A crane lowers the removable roof of a substation onto its frame. The roof is then slid 60 mm sideways until six headed studs sit in forked lugs. Design the guide that leads it there. Each unit has two, one on each long head rail and 3000 mm apart along the roof, so 400 are needed a year.

- The guide stands on the rail's flat top, which is 60 mm wide, with its axis 30 mm from the outer edge.
- The roof's edge is 2 mm sheet that comes to lie on the rail. It has a slot for each guide, 46 mm wide and 106 mm long, along the rail.
- The hanging roof may arrive 20 mm aside.
- During the slide the guide must hold the roof's line. The studs have 4 mm of play to each side in their lugs.
- The stud heads hang 22 mm below the sheet, and the roof must be caught before they come level with the lugs, whose tops are flush with the rail's. Where the roof should come down, the heads clear the rail's inner face by 4 mm and the lugs, along the rail, by 9 mm.
- The air under the roof may be damp.

The guide has two tasks: catch the roof, then keep it straight while it slides. A cone on a short cylinder can do both. It is round, so it needs no alignment when it is welded on, and it can be turned from S235 bar and parted off in one clamping. It is painted with the frame.

The tip is 6 mm across. In a 46 mm slot it still enters when the roof hangs 20 mm aside. The flank falls 37 mm while it widens by 17 mm on each side, steep enough for the sheet to slide down it.

The foot is 40 mm across, which leaves 3 mm to each side in the slot. That is less than the studs' 4 mm, so they find their forks. If the roof lies askew, the 3 mm grow to 3.9 mm at the outermost studs, 430 mm beyond the nearer cone, which still passes. The foot is straight for 24 mm, and the 2 mm sheet lies well within that height during the slide. But a fillet weld round the foot would fill the 3 mm gap, and the sheet would ride up on it. So the foot has a 3 mm bevel round its lower edge, in which the weld is laid and ground flush.

The height follows from the stud heads. When they come level with the rail's top, the sheet is still 22 mm up, and the heads have only 4 mm to the rail's inner face. With a straight foot of 8 mm and the same flank, 45 mm in all, the cone would be 27 mm across at that height. It would leave the roof 9 mm to each side, and the heads could land on the rail. With 24 mm of straight foot, the sheet already has its 3 mm to each side there, and the heads pass. That makes the cone 61 mm high, and its tip enters the slot 39 mm before the heads reach the lugs.

Along the rail, the long slot leaves the roof free to hang 20 mm toward the lugs, and the heads would then come down on them. The crew must hold the roof back against the cones until it lies on the rails, and the lifting instructions must say so. The heads then clear the lugs by at least 9 mm.

CAD program (build123d, mm):

```python
"""Roof cone. Two of them lead the hanging roof onto the head rails from 20 aside, and guide it in their slots as it slides home."""

from build123d import *

CONE_D = 40
CONE_TIP_D = 6
CONE_H = 61
CONE_FOOT = 24  # it centres the sheet before the stud heads, 22 below, reach the rail
CONE_BEVEL = 3  # filled by the weld, which is ground flush


def outline(*corners):
    """A polygon; a corner's third number is its radius."""
    with BuildSketch(mode=Mode.PRIVATE) as sketch:
        Polygon(*[c[:2] for c in corners], align=None)
        for u, v, radius in (c for c in corners if len(c) > 2):
            fillet(sketch.vertices().sort_by_distance((u, v, 0))[0], radius)
    return sketch.sketch


def turn(*profile):
    """Revolves corners (r, z) about Z."""
    revolve(Plane.XZ * outline(*profile), Axis.Z)


with BuildPart() as p:
    turn((0, 0), (CONE_D / 2 - CONE_BEVEL, 0), (CONE_D / 2, CONE_BEVEL), (CONE_D / 2, CONE_FOOT), (CONE_TIP_D / 2, CONE_H), (0, CONE_H))

result = p.part
```
